Before our band saw is moved, its lowered bow is tied to the vise. I need a strap for this that stays on the saw and hangs out of the way during work.

It turns on an M6 screw in the front of the vise bed; take that screw as the datum. With the bow down, the outer face of the bow's skirt lies 76 mm in front of the bed. The skirt's lower edge runs 28 mm above the screw. An M6 thread in the skirt, with its own screw, lies 14 mm to the right and 44 mm above.

The bow rests with 110 N m about its hinge. Someone may still lift its end, 1.03 m from the hinge, with 150 N. The skirt's thread is 0.712 m from the hinge, so the strap must hold (150 x 1.03 - 110) / 0.712 = 62 N. Coolant drips on it. Quantity: 1,200 a year.

The two screws sit in parallel planes 76 mm apart, so the strap is a Z: a head on the bed, a web running forward, and a leg outside the skirt. Two bends in a laser-cut strip make it, and powder coat protects it from coolant.

The web lies only 13 mm from the pivot. Turned up, it passes below the skirt's edge, and the bend still clears the screw's head. The leg stands 0.3 mm off the skirt. Its hole is 46 mm from the pivot, as the root of (14² + 44²) asks, and 7.5 mm wide, so the M6 screw finds its thread despite the scatter of castings and bends.

I chose S235, 25 mm wide and 3 thick. The 62 N bend the web with 62 x 76 / (25 x 3² / 6) = 126 MPa, against 235 at yield. About 115 N would bend it for good, so the saw must never be lifted by its bow.

The model, in CadQuery:

```python
"""Lock strap. Turned up by 162 degrees, it lies on the skirt of the lowered bow, and the transport screw ties the two together."""

import cadquery as cq

SHEET = 3
BED_Y0 = 30
STRAP_KNEE = 13
STRAP_HOLE = 46
STRAP_END = 57
HINGE = (325, -15, 680)
SKIRT_Y = -31

knee, leg = -STRAP_KNEE, HINGE[1] + SKIRT_Y - BED_Y0 - SHEET / 2 - 0.3
top, bottom = knee + SHEET / 2, knee - SHEET / 2
front, back = leg + SHEET / 2, leg - SHEET / 2

# The section of the sheet, bent at an inside radius of SHEET
part = (
    cq.Workplane("YZ")
    .moveTo(0, 15)
    .lineTo(0, bottom + 2 * SHEET)
    .tangentArcPoint((-2 * SHEET, bottom), relative=False)
    .lineTo(front + SHEET, bottom)
    .tangentArcPoint((front, bottom - SHEET), relative=False)
    .lineTo(front, -STRAP_END)
    .lineTo(back, -STRAP_END)
    .lineTo(back, top - 2 * SHEET)
    .tangentArcPoint((back + 2 * SHEET, top), relative=False)
    .lineTo(-2 * SHEET, top)
    .tangentArcPoint((-SHEET, top + SHEET), relative=False)
    .lineTo(-SHEET, 15)
    .close()
    .extrude(12.5, both=True)
)

# Both holes run along Y; local x of the ZX plane is the height
part = (
    part.copyWorkplane(cq.Workplane("ZX"))
    .pushPoints([(0, 0)])
    .hole(6.6)
    .pushPoints([(-STRAP_HOLE, 0)])
    .hole(7.5)
)

result = part
```
